This hand screw turns a wafer finely under its mask, by pushing an arm 85 mm from the axis of rotation. A spring of 5 to 10 N keeps the arm against it.

Distances run along the screw, from the arm's centre at mid-position.

- The arm is round, 10 mm in diameter. It moves 10.25 mm each way and tilts up to 7°.
- The screw runs in a fixed brass nut, M6x0.5, from 19 to 41 mm.
- The user must be able to correct 2 µm at the wafer's edge, 50 mm from the axis of rotation.
- It must not wind out of the nut. Allow 200 N of thrust at that stop.
- Beyond 45 mm there is 20 mm of room round the screw.
- Make 30 a year.

The screw needs a small tip, a stop near it and a knob that gives enough finger travel. I turn it in one piece from stainless steel 303, which runs well in brass.

- **Knob.** 2 µm at 50 mm is 3.4 µm at 85 mm, or 3.4 / 500 x 360 = 2.4° of turn. On a 22 mm knob that is 0.47 mm at the rim, which fingers can manage. Twenty flutes give grip.
- **Tip.** A cone ends in a 2 mm flat, so the contact stays within 1 mm of the screw's axis as the arm tilts.
- **Stop.** A groove 3.05 mm from the tip takes a 0.7 mm retaining clip, which meets the nut after 10.25 mm. The land in front of it carries 200 / (π x 4 x 2.05) = 8 MPa in shear.
- **Length.** The 6 mm shank is 62 mm long. Wound fully in, the nut reaches 46 mm from the tip, so the shoulder stays 16 mm clear.

The model, in CadQuery:

```python
"""Theta screw. Z runs from its tip to the knob; at mid-position the tip stands 5 mm from the arm's centre."""

import cadquery as cq

THETA_TRAVEL = 10.25
THETA_ARM_R = 5
THETA_KNOB_D = 22
THETA_FLUTES = 20
LUG_X = 25
LUG_T = 12
E_CLIP_T = 0.7  # DIN 6799 4
THETA_CLIP_Z = LUG_X - LUG_T / 2 - THETA_ARM_R - THETA_TRAVEL - E_CLIP_T


def section(*points):
    """Half section of a turned piece, from diameters and heights."""
    return cq.Workplane("XZ").polyline([(d / 2, z) for d, z in points]).close()


def groove(outside, root, z, wide):
    return [(outside, z - wide / 2), (root, z - wide / 2), (root, z + wide / 2), (outside, z + wide / 2)]


screw = section(
    (0, 0),
    (2, 0),
    (6, 2),
    *groove(6, 4, THETA_CLIP_Z + 0.4, 0.8),
    (6, 62),
    (14, 62),
    (14, 66),
    (THETA_KNOB_D - 1, 66),
    (THETA_KNOB_D, 66.5),
    (THETA_KNOB_D, 74),
    (THETA_KNOB_D - 2, 75),
    (0, 75),
).revolve(360, (0, 0), (0, 1))

flutes = (
    cq.Workplane("XY", origin=(0, 0, 66))
    .polarArray((THETA_KNOB_D + 1) / 2, 0, 360, THETA_FLUTES, rotate=False)
    .circle(1)
    .extrude(9)
)

result = screw.cut(flutes)
```
